Floor plate of a quadcopter's frame, 100 a year, outdoors. Datum: the rotors' centre, y aft.

Four arm blocks, 42 mm wide, sit on the diagonals with M4 at 131 and 152 mm, 15.5 either side; each pulls outward with 1.3 kN. Folded arms hang beyond 188 mm.

Other M4: legs x ±92.8 and ±118.8, y ±25; cradle x ±78, y ±54 and ±76.
M3: posts x ±30, y -158, ±66, 206; nose posts x ±55, y -152, -101; board (±44, ±16); door anchors x ±50, y 198, 207.
Tabs 23.6 mm wide: 2 mm thick at (±130, ±55) lengthwise and (±40, ±110) crosswise; 3 mm thick at (±40, -84.5) crosswise.
Antenna threads, 6.35 mm: (±109, -62). Leads: 42 x 12 mm at (0, -97), 16 mm round at (0, -128).

A battery slides 1 mm below, within x ±66, aft of y -83.

The arm blocks set the thickness. Each puts 1.3 kN into four M4 screws, 325 N apiece; on 4 x 3 mm of bearing area that is 27 N/mm², so 3 mm phenolic laminate will do. It is light and insulates beneath the power board. Routing gives the outline, holes and slots without tooling.

The plate is 273 mm wide and 388 mm long. Ears 42 mm wide follow the arm blocks out to 172 mm and stop there, 16 mm short of the folded arms.

The battery passes only 1 mm below, so the holes for posts, board and door anchors are countersunk and their M3 heads lie flush. The slots for the wall and bulkhead tabs are 0.2 mm wider than the sheet that enters them, and have round ends that a cutter can make. Outside corners have a 3.5 mm radius.

The model, in CadQuery:

```python
"""Lower plate."""

import math
import cadquery as cq

ARM_Z = 511
ARM_ANGLES = (225, 315, 45, 135)  # front left, front right, rear right, rear left, as seen by someone who faces the nose
PLATE_T, WALL_T = 3, 2
FRAME_GAP = 46
LOWER_Z = ARM_Z - FRAME_GAP / 2 - PLATE_T  # this plate's underside, above the ground
LOWER_NOSE, LOWER_EAR = (55, 170), (138, 172)  # nose corner; where the ears begin and end along the arms
SIDE_WALL_X = 130
SIDE_TAB_Y = 55
END_WALL_Y = 110
END_TAB_X = 40
TAB_L, TAB_PLAY = 24, 0.2
DECK_POST, NOSE_POST = (30, 66), (30, 158)  # frame standoffs
TAIL_EXTRA, TAIL_FLARE, TAIL_BLEND = 48, 1.06, (138, 170)  # for the battery the tail is longer and wider than the nose; where that sets in
HARNESS_HOLE, HARNESS_HOLE_D = (0, -128), 16
CANOPY_RIM = [(70, 178), (99, 138), (149, 88), (142, 0)]  # the tail is the nose drawn out
TAIL_Y = CANOPY_RIM[0][1] + TAIL_EXTRA
DOOR_SCREW = (50, 494)
ANCHOR_SCREW_Y = (TAIL_Y - 28, TAIL_Y - 19)
HINGE_R = 205
ROOT_W = 42
ROOT_SCREWS = [(x, y) for x in (-74, -53) for y in (15.5, -15.5)]
SKID_X = 276
LEG_SPLAY = 20
CAP_D = 35
SKID_Z = CAP_D / 2
LEG_SPAN = (LOWER_Z - SKID_Z) / math.cos(math.radians(LEG_SPLAY))
LEG_X = SKID_X - LEG_SPAN * math.sin(math.radians(LEG_SPLAY))  # where the leg's axis meets the lower plate
BRACKET_SCREWS = [(x, y) for x in (13, -13) for y in (25, -25)]
ANTENNA = (109, -62)
BATTERY = (132, 280, 80)
BATTERY_Y = 57
CRADLE_SCREW_X = 78
CRADLE_SCREW_Y = (54, 76)
BULKHEAD_T = 3
BULKHEAD_TAB_X = 40
BULKHEAD_Y = BATTERY_Y - BATTERY[1] / 2 - BULKHEAD_T / 2
MAIN_LEAD_Y = -97
MAIN_SLOT = (42, 12)
PDB_SCREW = (44, 16)
NOSE_HANGERS = [(x, y) for x in (55, -55) for y in (-152, -101)]
CLEAR = {2: 2.4, 2.5: 2.9, 3: 3.4, 4: 4.5, 5: 5.5}
SUNK_HEAD = 6.72  # ISO 10642 M3


def both(half):
    return (-half, half)


def four(x, y):
    return [(x, y), (-x, y), (-x, -y), (x, -y)]


def along_arm(r, across, angle=45):
    a = math.radians(angle)
    return (r * math.cos(a) - across * math.sin(a), r * math.sin(a) + across * math.cos(a))


def whole(quarter):
    """The anticlockwise outline of a quarter that runs from the nose to the side."""
    half = [(x, -y) for x, y in quarter if y] + quarter[::-1]
    return half + [(-x, y) for x, y in half[::-1]]


def tailed(points):
    """The points with those of the tail drawn out over the battery."""
    shares = [min(max((p[1] - TAIL_BLEND[0]) / (TAIL_BLEND[1] - TAIL_BLEND[0]), 0), 1) for p in points]
    return [(x * TAIL_FLARE ** share, y + TAIL_EXTRA * share) for (x, y), share in zip(points, shares)]


SIDE_TABS, END_TABS = four(SIDE_WALL_X, SIDE_TAB_Y), four(END_TAB_X, END_WALL_Y)
STANDOFFS = four(*DECK_POST) + [(x, y + TAIL_EXTRA * (y > 0)) for x, y in four(*NOSE_POST)]
ROOT_HOLES = [along_arm(HINGE_R + x, y, a) for a in ARM_ANGLES for x, y in ROOT_SCREWS]
LEG_HOLES = [(side * (LEG_X + x), side * y) for side in (1, -1) for x, y in BRACKET_SCREWS]
ANTENNAS = [(side * ANTENNA[0], ANTENNA[1]) for side in (1, -1)]
ANCHOR_SCREWS = [(x, y) for x in both(DOOR_SCREW[0]) for y in ANCHOR_SCREW_Y]
CRADLE_SCREWS = [p for y in CRADLE_SCREW_Y for p in four(CRADLE_SCREW_X, y)]
SUNK_SCREWS = STANDOFFS + four(*PDB_SCREW) + ANCHOR_SCREWS  # their heads lie flush, over the battery
LOWER_OUTLINE = tailed(whole([LOWER_NOSE, along_arm(LOWER_EAR[0], ROOT_W / 2), along_arm(LOWER_EAR[1], ROOT_W / 2), along_arm(LOWER_EAR[1], -ROOT_W / 2)]))


def frame_plate(outline):
    """The outline, with the slots for the walls and the holes for arm blocks, legs, posts and harness."""
    slot_w = WALL_T + TAB_PLAY
    return (
        cq.Workplane("XY")
        .polyline(outline).close()
        .extrude(PLATE_T)
        .edges("|Z").fillet(3.5)
        .faces(">Z").workplane(origin=(0, 0, 0))
        .pushPoints(SIDE_TABS).slot2D(TAB_L + slot_w, slot_w, 90).cutThruAll()
        .pushPoints(END_TABS).slot2D(TAB_L + slot_w, slot_w).cutThruAll()
        .pushPoints(ROOT_HOLES + LEG_HOLES).hole(CLEAR[4])
        .pushPoints(STANDOFFS).hole(CLEAR[3])
        .pushPoints([HARNESS_HOLE]).hole(HARNESS_HOLE_D)
    )


sunk_heads = (
    cq.Workplane("XY")
    .pushPoints(SUNK_SCREWS)
    .eachpoint(cq.Solid.makeCone(SUNK_HEAD / 2, 1, SUNK_HEAD / 2 - 1))
)

bulkhead_slot_w = BULKHEAD_T + TAB_PLAY
plate = (
    frame_plate(LOWER_OUTLINE)
    .pushPoints(NOSE_HANGERS + four(*PDB_SCREW) + ANCHOR_SCREWS).hole(CLEAR[3])
    .cut(sunk_heads)
    .pushPoints(CRADLE_SCREWS).hole(CLEAR[4])
    .pushPoints(ANTENNAS).hole(6.5)  # SMA bulkhead, 1/4-36
    .pushPoints([(0, MAIN_LEAD_Y)]).slot2D(*MAIN_SLOT).cutThruAll()
    .pushPoints([(x, BULKHEAD_Y) for x in both(BULKHEAD_TAB_X)])
    .slot2D(TAB_L + bulkhead_slot_w, bulkhead_slot_w).cutThruAll()
)

result = plate
```
